The upper arm of a soccer robot wears a thin round guard, and its shoulder end needs a soft lining that takes the sting out of a sideways fall on carpet. Measured from the shoulder axis, with z up along the arm, the guard has an inside radius of 31 mm, ends at z = 18 and covers 236 degrees there, centred on the outer side; a ring that carries it begins at z = -42, and inside it the moving shoulder fork and its screws reach 26.9 mm from the arm's axis, and about 28.2 mm at the guard's upper edge when the arm is fully raised. On the outer side a firm foam pad on the shoulder actuator, 30 mm wide and from z = -14.5 to z = 10.5, reaches 28 mm from the arm's axis and backs the lining in a fall. Six linings are needed a year.

Over most of the arm's swing there are 31 - 26.9 = 4.1 mm between guard and fork. A 3 mm layer of foam uses most of that and leaves 1.1 mm. Its inside, at 31 - 3 = 28 mm, just meets the pad. With the arm fully raised, the fork just brushes the foam's upper edge, by about 0.2 mm, and the foam gives way.

The liner is a plain rectangle cut from flat sheet and bent into the guard, so it needs no mould. It runs from the carrying ring at z = -42 to the guard's upper edge at z = 18, which is 60 mm, and covers the same 236 degrees as the guard's mouth. It has no holes or steps, and the same piece fits left and right.

The model, in build123d:

```python
"""Guard liner."""

from types import SimpleNamespace
from build123d import *

CORNER = 2  # default corner radius; the liner's section has square corners
GUARD = SimpleNamespace(r=32, wall=1, top=18, foot=-120, slot=(38, 53, -65), arc=274, mouth=-15, mouth_arc=236, liner=3, liner_foot=-42)  # slot: from and to in degrees, and top


def wire(points):
    turn = sum(a[0] * b[1] - a[1] * b[0] for a, b in zip(points, [*points[1:], points[0]]))
    return Wire.make_polygon(points if turn > 0 else points[::-1])


def shape(points, radius=CORNER, mode=Mode.ADD):
    """A polygon with round corners."""
    face = Face(wire(points))
    add(face.fillet_2d(radius, face.vertices()) if radius else face, mode=mode)


def rect(u0, u1, v0, v1, radius=CORNER, mode=Mode.ADD):
    shape([(u0, v0), (u1, v0), (u1, v1), (u0, v1)], radius, mode)


def wrap(outer, thick, low, high, arc):
    """A band round the z axis, with its middle toward +x."""
    with BuildSketch(Plane.XZ.rotated((0, 0, -arc / 2))) as section:
        rect(outer - thick, outer, low, high, 0)
    revolve(section.sketch, Axis.Z, arc)


g = GUARD
with BuildPart() as liner:
    wrap(g.r - g.wall, g.liner, g.liner_foot, g.top, g.mouth_arc)

result = liner.part
```
